A hand-sized camera drone needs a cover over its floating video set, screwed from below through a 2.5 mm plate by M2 × 7 screws at (±16.7, −78.8) and (±16, −28.5), with z = 0 on the plate and y toward the tail. Inside, and never touching it, are a camera 20 wide, 25.6 over the screw heads on its cradle, with a bezel 24.6 high over its filter lugs and its front centred on y −85, z 1, which tilts 35° up about y −74.5, z 1.5 and may wear a 1.2 mm filter, and a 10 W transmitter, 13 wide and 33.5 long, centred on y −38.3 with its top at z 18.5 and a USB port facing up. It also holds two antennas with 3.4 mm soft-sleeved stems and 2 mm lead plugs, rooted at (±13.4, −49, 9.7), splayed 36° outward from straight back and rising 27°; damper flanges 8.5 across and 1.5 high stand at (±21.3, −70) and (±11.3, −15), and 6,000 are made a year.

The cover has to be light, tough and open to air, and it must grip two antennas at a compound angle. Moulded PA6 does all that in one piece, with a 1 mm wall that leaves the floating set its room.

An arch at the nose lets the camera swing with its filter on. A roof window 15.2 wide stands over the 13 wide transmitter, so its heat leaves and a USB plug gets in. The sides are cut away as well.

Each antenna lies in a horn. Its stem passes under a roof at the root, over a floor in the middle and under a bridge at the end, so it can swing neither up nor down. These stretches open alternately up and down, so the two mould halves form them without slides. The seat is 3.1 for a 3.4 stem, and that squeeze holds it; a 2.6 passage lets the lead's plug through.

Four bosses with 1.6 pilots, 5.3 deep, take the 4.5 mm of screw that passes the plate.

CAD program (build123d, mm):

```python
"""Canopy."""

import functools
import math
from build123d import *

M2_PILOT = 1.6
DRAFT = 1
FRONT_DAMPER, REAR_DAMPER = (21.3, -70), (11.3, -15)
CANOPY_SCREWS = [(16.7, -78.8), (16, -28.5)]
CANOPY_WALL = 1
HOOD = [(6.8, -81.5, 19.8), (6, -69.7, 22.6), (9, -80.5, 17.3), (9.8, -71, 19.5), (8.6, -59, 19), (11.6, -80.8, 13.3), (13.1, -65, 13.5), (13.7, -82.5, 0), (15.6, -68, 0), (15.4, -58, 0)]
CHEEKS = [(13.2, -84, 0), (20.6, -80.2, 0), (20.6, -74.6, 0), (16.8, -81.9, 6.5), (20.2, -79.5, 6), (19.9, -74.4, 6.3), (11.2, -80.6, 13.6), (10.6, -74, 18.2), (13, -69.5, 13.5), (15.9, -67.5, 0)]
WAIST = [(7.5, -57, 21.4), (7.5, -55, 21.4), (9.2, -52, 19.4), (9.2, -28, 19.1), (12.6, -64.5, 13.5), (16.2, -66, 0), (16.4, -58, 0), (14.6, -27, 0)]
CREST = [(8.4, -28.6, 21.8), (4.2, -21.4, 21.8), (9.7, -31, 19.2), (10, -27, 19.8), (4.8, -19.3, 20), (14, -23.6, 8.6), (15.3, -32, 0), (15.5, -22.8, 0), (5.8, -15.6, 0)]
HAUNCH = [(18.4, -29.5, 6), (19, -26, 0), (19, -31.5, 0), (13.2, -24, 9), (11.5, -32, 12), (12.4, -38, 5), (13, -39, 0), (14.5, -23, 0)]
CAMERA_ARCH, ARCH_Y = [(13, -1), (12.8, 3), (12.1, 11), (12, 17.2), (7.9, 17.2), (6.2, 18.6)], -76  # x and z; it passes a clip-on filter at full tilt
SIDE_GAP = [(-74, -1), (-73.2, 5.6), (-70.5, 7.5), (-64.5, 7.7), (-63, 5), (-61.2, 5), (-60.8, 8), (-48, 7), (-38, 3.8), (-35, -1)]  # y and z
ROOF_VENT = [(0, -69.3, 0), (4.6, -69.3, 0), (7, -61, 0), (11.8, -65.6, 0), (12.6, -64.7, 0), (6.4, -57.6, 0), (0, -57.6, 0)]
TOP_WINDOW = [(0, -53.5, 0), (6.3, -53.5, 0), (7.6, -50, 0), (7.6, -29, 0), (3.6, -22.8, 0), (0, -22.8, 0)]
FIN, FIN_X, FIN_T = [(-71.5, 21.3), (-71.5, 22.4), (-63.5, 25.7), (-56.3, 21.2), (-56.3, 20.4), (-59, 18.3), (-62, 18.3)], 2.6, 1.3  # y and z
CANOPY_BOSS_D, CANOPY_SCREW_DEPTH = 4.4, 5.3
CANOPY_NOTCH, CANOPY_NOTCH_D = (8.8, -18.4), 5.6  # the wall is open ahead of each rear damper's flange
ANTENNA_ROOT, ANTENNA_SPLAY, ANTENNA_RISE = (13.4, -49, 9.7), 36, 27
HORN = [(-9.5, 4.6, 3.4), (-6.5, 6, 1.8), (-5, 4.2, 6), (-6, 1, 6.5), (4, 4.9, -1.8), (2, 2, -3.4), (-1, -3.1, -3), (4.5, -3.1, -5.7), (-1, -3.1, 1), (16.8, 3.1, -3), (16.2, 3, 1.8), (15.6, 1.6, 3.3),
        (15.6, -1.6, 3.3), (16.2, -3, 1.8), (16.8, -3.1, -3)]  # along the antenna in plan, outward, and above its axis
HORN_STOP, HORN_WINDOW, HORN_END, HORN_LAP = -2.6, (3.5, 12), 20, 0.3  # along the antenna in plan
HORN_LEAD_D = 2.6
HORN_LEAD_FROM = -8
BACK_GROOVES, BACK_GROOVE = (-2.8, 0, 2.8), (2, 0.3)  # the ribbed panel on the canopy's back: x, then width and depth
ANTENNA_STEM_D = 3.4
ANTENNA_GRIP = 0.3
DAMPER_D = 8.5
DAMPER_FLANGE = 1.5
UP = (Align.CENTER, Align.CENTER, Align.MIN)
LEAN = math.tan(math.radians(DRAFT))


def both(points):
    """Each point with its mirror image across the centre line."""
    return [(side * p[0], *p[1:]) for p in points for side in (1, -1)]


def symmetric(half):
    """A whole outline from its left half, which starts and ends on the centre line."""
    return half[1:-1] + [(-p[0], *p[1:]) for p in half[-2:0:-1]]


def flipped(points):
    return [(-p[0], *p[1:]) for p in reversed(points)]


def outline(corners):
    """A face through corners (x, y) or (x, y, radius)."""
    area = sum(a[0] * b[1] - a[1] * b[0] for a, b in zip(corners, corners[1:] + corners[:1]))
    corners = corners if area > 0 else corners[::-1]
    face = Face(Wire.make_polygon([c[:2] for c in corners]))
    for x, y, radius in (c for c in corners if len(c) > 2 and c[2]):
        face = face.fillet_2d(radius, [face.vertices().sort_by_distance((x, y, 0))[0]])
    return face


def faceted(corners, wall=0, open_to=None):
    """The convex block round corners; with a wall, the room inside it, which runs out through the face that looks along open_to."""
    with BuildPart() as block:
        ConvexPolyhedron(corners)
    if not wall:
        return block.part.solid()
    room = Solid.make_box(400, 400, 400, Plane((-200, -200, -200)))
    for face in block.faces():
        normal = face.normal_at()
        depth = -1 if open_to and normal.dot(Vector(open_to)) > 0.999 else wall
        room = room.split(Plane(face.center() - normal * depth, z_dir=normal), Keep.BOTTOM)
    return room


DAMPERS = both([FRONT_DAMPER, REAR_DAMPER])
HORN_PLANE = Plane(ANTENNA_ROOT, x_dir=Vector(0, 1, 0).rotate(Axis.Z, -ANTENNA_SPLAY), z_dir=(0, 0, 1))
HORN_CORNERS = [tuple(HORN_PLANE.from_local_coords((t, -a, h + t * math.tan(math.radians(ANTENNA_RISE))))) for t, a, h in HORN]


@functools.cache
def canopy_body(wall=0):
    with BuildPart() as body:
        add([faceted(both(block), wall, (0, 0, -1)) for block in (HOOD, CHEEKS, WAIST, CREST, HAUNCH)])
    return body.part


@functools.cache
def horn_channel(way, start, end, d=ANTENNA_STEM_D - ANTENNA_GRIP):
    """A stretch of each antenna's seat, open upward (1) or downward (-1)."""
    radius, rise = d / 2, math.radians(ANTENNA_RISE)
    with BuildPart() as channel:
        with BuildSketch(Plane(HORN_PLANE.from_local_coords((start, 0, start * math.tan(rise))), x_dir=HORN_PLANE.y_dir, z_dir=HORN_PLANE.x_dir)):
            with BuildLine():
                ThreePointArc((-radius, 0), (0, -way * radius / math.cos(rise)), (radius, 0))
                Polyline((radius, 0), (radius + 0.3, way * 9), (-radius - 0.3, way * 9), (-radius, 0))
            make_face()
        extrude(amount=(end - start) / math.cos(rise), dir=HORN_PLANE.x_dir * math.cos(rise) + Vector(0, 0, math.sin(rise)))
        mirror(about=Plane.YZ)
    return channel.part


def back_grooves():
    (_, top_y, top_z), (_, foot_y, _) = CREST[4], CREST[-1]
    with BuildPart() as grooves:
        with BuildSketch(*[Plane.YZ.offset(x) for x in BACK_GROOVES]):
            add(outline([(top_y - BACK_GROOVE[1], top_z + 1), (foot_y - BACK_GROOVE[1] - 0.9, 4), (foot_y + 1, 3), (foot_y + 1, top_z + 1)]))
        extrude(amount=BACK_GROOVE[0] / 2, both=True)
    return grooves.part


with BuildPart() as bosses:
    with Locations(both(CANOPY_SCREWS)):
        Cone(CANOPY_BOSS_D / 2, CANOPY_BOSS_D / 2 + 20 * LEAN, 20, align=UP)
    add(canopy_body(), mode=Mode.INTERSECT)
with BuildPart() as canopy:
    add(canopy_body())
    add([faceted(HORN_CORNERS), faceted(flipped(HORN_CORNERS))])
    add(canopy_body(CANOPY_WALL), mode=Mode.SUBTRACT)
    add(bosses.part)
    with BuildSketch(Plane.XZ.offset(-ARCH_Y)):
        add(outline(CAMERA_ARCH + flipped(CAMERA_ARCH)))
    extrude(amount=10, mode=Mode.SUBTRACT)
    with BuildSketch(Plane.YZ):
        add(outline(SIDE_GAP))
    extrude(amount=25, both=True, mode=Mode.SUBTRACT)
    with BuildSketch(Plane.XY.offset(10)):
        add([outline(symmetric(ROOF_VENT)), outline(symmetric(TOP_WINDOW))])
    extrude(amount=20, mode=Mode.SUBTRACT)
    with BuildSketch(Plane.YZ.offset(FIN_X), Plane.YZ.offset(-FIN_X)):
        add(outline(FIN))
    extrude(amount=FIN_T / 2, both=True)
    for stretch in ((-1, HORN_LEAD_FROM, HORN_STOP + HORN_LAP, HORN_LEAD_D), (-1, HORN_STOP, HORN_WINDOW[0] + HORN_LAP), (1, *HORN_WINDOW), (-1, HORN_WINDOW[1] - HORN_LAP, HORN_END)):
        add(horn_channel(*stretch), mode=Mode.SUBTRACT)
    add(back_grooves(), mode=Mode.SUBTRACT)
    with Locations(DAMPERS):
        Cylinder(DAMPER_D / 2 + 0.4, DAMPER_FLANGE + 0.5, align=UP, mode=Mode.SUBTRACT)
    with Locations(both([CANOPY_NOTCH])):
        Cylinder(CANOPY_NOTCH_D / 2, DAMPER_FLANGE + 0.5, align=UP, mode=Mode.SUBTRACT)
    with Locations(both(CANOPY_SCREWS)):
        Cylinder(M2_PILOT / 2, CANOPY_SCREW_DEPTH, align=UP, mode=Mode.SUBTRACT)

result = canopy.part
```
